A servo's circuit board lies close under bare metal; keep the two apart electrically.
- Datum: middle of the board, x toward the output end.
- Board: 37.9 x 16.9 mm with cut corners. Each long edge has a keyway 4.4 mm long at x = 11, reaching in to y = ±7.7.
- The board's rim is pressed up against a metal foot, whose inner edge is 18.3 mm from the middle at the output end. Along the long sides this edge is at y = ±7.8, but between the motor and x = 4.6 it steps in to y = ±6.8, and slopes back by x = 8. This part lies between them; 0.2 mm is allowed for it.
- The motor's back, 17 mm across at x = -8.9, is 0.2 mm above it.
- Motor pins pass through: three of 0.8 mm at x = -4.9, pitch 3; five of 0.5 mm at x = -12.9, pitch 1.5.
- Tall components fill the board's top from x = 0 toward the output.
- 7.4 V, warm. 3,000 a year, laid in by hand.

With 0.2 mm to fill and only 7.4 V to hold off, polyester film is enough. A steel-rule die cuts it in one stroke.

The outline is the board's own, keyways included, so the sheet lines up by eye and is trapped under the foot without adhesive.

Each row of motor pins gets one slot, 9 × 3 mm, in place of eight small holes. The pins then need no exact alignment, and there is room around the soldered joints.

The components get a single window starting at x = -0.3, just past the edge of the motor, so apart from the two slots, film still covers everything under the can. The frame around this window is 1.6 mm wide and reaches 0.95 mm inside the foot's inner edge at the output end; it narrows to 0.85 mm at the keyways. Beside the window's start 1.6 mm is too little: such a frame ends at y = ±6.85 and the foot reaches in to ±6.8, so from about x = 0.2 to 4.6 a strip of metal 0.05 mm wide would face the board with no film between. The window is therefore narrowed to y = ±6 from its start to x = 4.6, which puts 0.8 mm of film inside the foot's edge. From there its edges slope out with the foot, to y = ±6.85 at x = 7.6. The board's designer is asked to keep the components there within the narrower window. The window's corners are rounded by 0.8 mm so the thin frame doesn't tear.

The part in build123d (millimetres):

```python
"""Insulator."""

import math
from typing import NamedTuple
from build123d import *

BODY_L = 41
BODY_W = 20
WALL = 1.35
OUTPUT_X = 10


class Stage(NamedTuple):
    module: float
    pinion: int
    wheel: int
    width: float
    pressure_angle: float
    shift: float  # in modules: plus on the pinion, minus on the wheel

    @property
    def centres(self):
        return self.module * (self.pinion + self.wheel) / 2

    @property
    def ratio(self):
        return self.wheel / self.pinion


STAGE_1 = Stage(0.3, 11, 45, 1, 20, 0.4)
STAGE_4 = Stage(0.5, 10, 32, 5.2, 25, 0.2)
CENTRE_X = OUTPUT_X - STAGE_4.centres
MOTOR_X = CENTRE_X - STAGE_1.centres
ROOM_R = 0.8
ROOM_DIAGONAL = 23  # x + y along the rooms' cut corners
LIP_PLAY = 0.1
LIP_T = 0.75
TERMINAL_X = 4
PHASE_PITCH = 3
BOARD_PLAY = 0.2
INSULATOR_T = 0.2
KEY_X = 11
KEY_PLAY = 0.1
KEYWAY_L, KEYWAY_R = 4.4, 0.5
KEY_Y = BODY_W / 2 - WALL - LIP_PLAY - LIP_T
KEYWAY_Y = KEY_Y - KEY_PLAY
WINDOW_W, BAY_X, FRAME_W = 3, -0.3, 1.6  # the insulator's windows
WAIST_X, WAIST_RUN = 4.6, 3  # the foot is stepped in up to here, and slopes back over this run
BAY_WAIST_Y = 6  # the window's edge there, 0.8 inside the foot's


def room_corners(inset=0.0):
    """Corners of the eight-sided room inside the servo's case, drawn in by the inset."""
    x, y = BODY_L / 2 - WALL - inset, BODY_W / 2 - WALL - inset
    diagonal = ROOM_DIAGONAL - inset * math.sqrt(2)
    half = [(x, x - diagonal), (x, diagonal - x), (diagonal - y, y), (y - diagonal, y)]
    return half + [(-u, -v) for u, v in half]


def board_corners():
    """The outline of board and insulator, with a keyway in each long edge."""
    corners = room_corners(BOARD_PLAY)
    edge, floor, near, far = corners[2][1], KEYWAY_Y, KEY_X - KEYWAY_L / 2, KEY_X + KEYWAY_L / 2
    keyway = [(far, edge), (far, floor), (near, floor), (near, edge)]
    return [*corners[:3], *keyway, *corners[3:7], *[(x, -y) for x, y in reversed(keyway)], corners[7]]


def board_outline():
    with BuildSketch() as outline:
        Polygon(*board_corners(), align=None)
        fillet([corner for corner in outline.vertices() if math.isclose(abs(corner.Y), KEYWAY_Y)], KEYWAY_R)
    return outline.sketch


def bay_corners():
    """The insulator's window for the parts on top of the board. It is narrower at its start, where the foot steps in."""
    corners = [(x, y) for x, y in room_corners(BOARD_PLAY + FRAME_W) if x > 0]
    high = max(y for x, y in corners)
    waist = [(WAIST_X + WAIST_RUN, high), (WAIST_X, BAY_WAIST_Y), (BAY_X, BAY_WAIST_Y)]
    return [*[(x, -y) for x, y in reversed(waist)], *sorted(corners, key=lambda corner: corner[1]), *waist]


def insulator_outline():
    """It lies between the board and the metal above it: the motor and the foot."""
    with BuildSketch() as bay:
        Polygon(*bay_corners(), align=None)
        fillet(bay.vertices(), ROOM_R)
    with BuildSketch() as outline:
        add(board_outline())
        add(bay.sketch, mode=Mode.SUBTRACT)
        with Locations((MOTOR_X - TERMINAL_X, 0), (MOTOR_X + TERMINAL_X, 0)):
            SlotCenterToCenter(2 * PHASE_PITCH, WINDOW_W, rotation=90, mode=Mode.SUBTRACT)
    return outline.sketch


with BuildPart() as sheet:
    extrude(insulator_outline(), amount=INSULATOR_T)

result = sheet.part
```
